The moving end of a cable chain has to be tied to a lift plate that it does not reach. Design the link.

The lift plate is aluminium, 10 mm thick and 77 mm high; you may tap its narrow end face. Measure across from the plate's outer face, forward from that end face, and down from its top edge. The chain's end bracket has a flat back, 16.5 mm wide and 25 mm high. It lies 12 mm forward, centred 31 mm across, from 6 to 31 mm down. It has two 3.2 mm holes through its 2.25 mm back, on its centreline, 12.5 and 24.5 mm down, and its screws go in from the chain's side.

A fixed column stands 2 mm forward of the end face, from 25 mm across onward, and the lift runs past it over its whole height. Chain and cables pull with about 3 N. 150 a year.

The two faces are parallel and 12 mm apart, so a strip folded to a Z joins them. At 3 N a thin sheet that folds cleanly and holds a thread insert will do: 1.5 mm stainless 304, laser-cut, with no coating to wear off.

It is 25 mm high, like the chain's bracket. One leg lies on the plate's end face and has two 3.4 mm holes for M3 screws, in the middle of the plate's thickness. The step comes 16 mm across, 9 mm before the column starts. The other leg runs on to 41 mm, behind the whole bracket.

No nut can be held behind that leg once the lift is in place, so it has two 4.2 mm holes for M3 press nuts. These must be the hardened type made for stainless sheet, as ordinary ones are too soft to clinch in 304. Sheet, nuts and the ends of M3 x 8 screws take 5.8 mm of the 10 mm between the bracket and the column, which leaves 4.2 mm of running clearance.

The model, in CadQuery:

```python
"""Chain carrier.

The plate's outer face is at x = 242, its end face at y = 98 and its top edge at z = 36;
across is +X, forward is -Y and down is -Z.
"""

import cadquery as cq

SHEET = 1.5  # thickness and inside bend radius
CLINCH = {3: (4.2, 6.3, 1.5), 4: (5.4, 7.9, 2), 6: (8.7, 11, 4)}  # shank, body, height
POST_X = 278
POST_T = 20
POST_Y = 0
POST_W = 30
LIFT_CAR = (58.8, 32, 16, 4, 25, 25, 4)
RAIL_X = POST_X - POST_T / 2
CHAIN_X = 273
CHAIN_H = 15
CHAIN_R = 28
CHAIN_HOLES = (6.5, 18.5)
CHAIN_Y = POST_Y + POST_W / 2, POST_Y + POST_W / 2 + 2 * CHAIN_R + CHAIN_H  # the outer faces of its legs
SLIDE_T = 10
SLIDE_Y = (98, 162)
SLIDE_X = RAIL_X - LIFT_CAR[2]
CARRIER_Z, CARRIER_H, CARRIER_STEP, CARRIER_END = 5, 25, 258, 283  # takes the chain's moving end
CARRIER_SCREWS = [(SLIDE_X - SLIDE_T / 2, z) for z in (13, 22)]
CLEAR = {2: 2.4, 3: 3.4, 4: 4.5, 5: 5.5}


def drill(points, y, d, depth):
    """Holes at (x, z) points into a face that looks toward +Y."""
    return cq.Workplane("XZ", origin=(0, y, 0)).pushPoints(points).circle(d / 2).extrude(depth)


def chain_screws(z):
    return [(CHAIN_X, z + up) for up in CHAIN_HOLES]


def upright(x, y):
    """Selects the vertical edge at x, y."""
    return cq.selectors.NearestToPointSelector((x, y, CARRIER_Z + CARRIER_H / 2))


y, low = SLIDE_Y[0], CHAIN_Y[1] + SHEET
carrier = (
    cq.Workplane("XY", origin=(0, 0, CARRIER_Z))
    .polyline([
        (CARRIER_END, low),
        (CARRIER_STEP, low),
        (CARRIER_STEP, y),
        (SLIDE_X - SLIDE_T, y),
        (SLIDE_X - SLIDE_T, y - SHEET),
        (CARRIER_STEP - SHEET, y - SHEET),
        (CARRIER_STEP - SHEET, low - SHEET),
        (CARRIER_END, low - SHEET),
    ])
    .close()
    .extrude(CARRIER_H)
    .edges(upright(CARRIER_STEP, low)).fillet(SHEET)
    .edges(upright(CARRIER_STEP - SHEET, low - SHEET)).fillet(2 * SHEET)
    .edges(upright(CARRIER_STEP - SHEET, y - SHEET)).fillet(SHEET)
    .edges(upright(CARRIER_STEP, y)).fillet(2 * SHEET)
    .cut(drill(CARRIER_SCREWS, y, CLEAR[3], SHEET))
    .cut(drill(chain_screws(CARRIER_Z), low, CLINCH[3][0], SHEET))
)

result = carrier
```
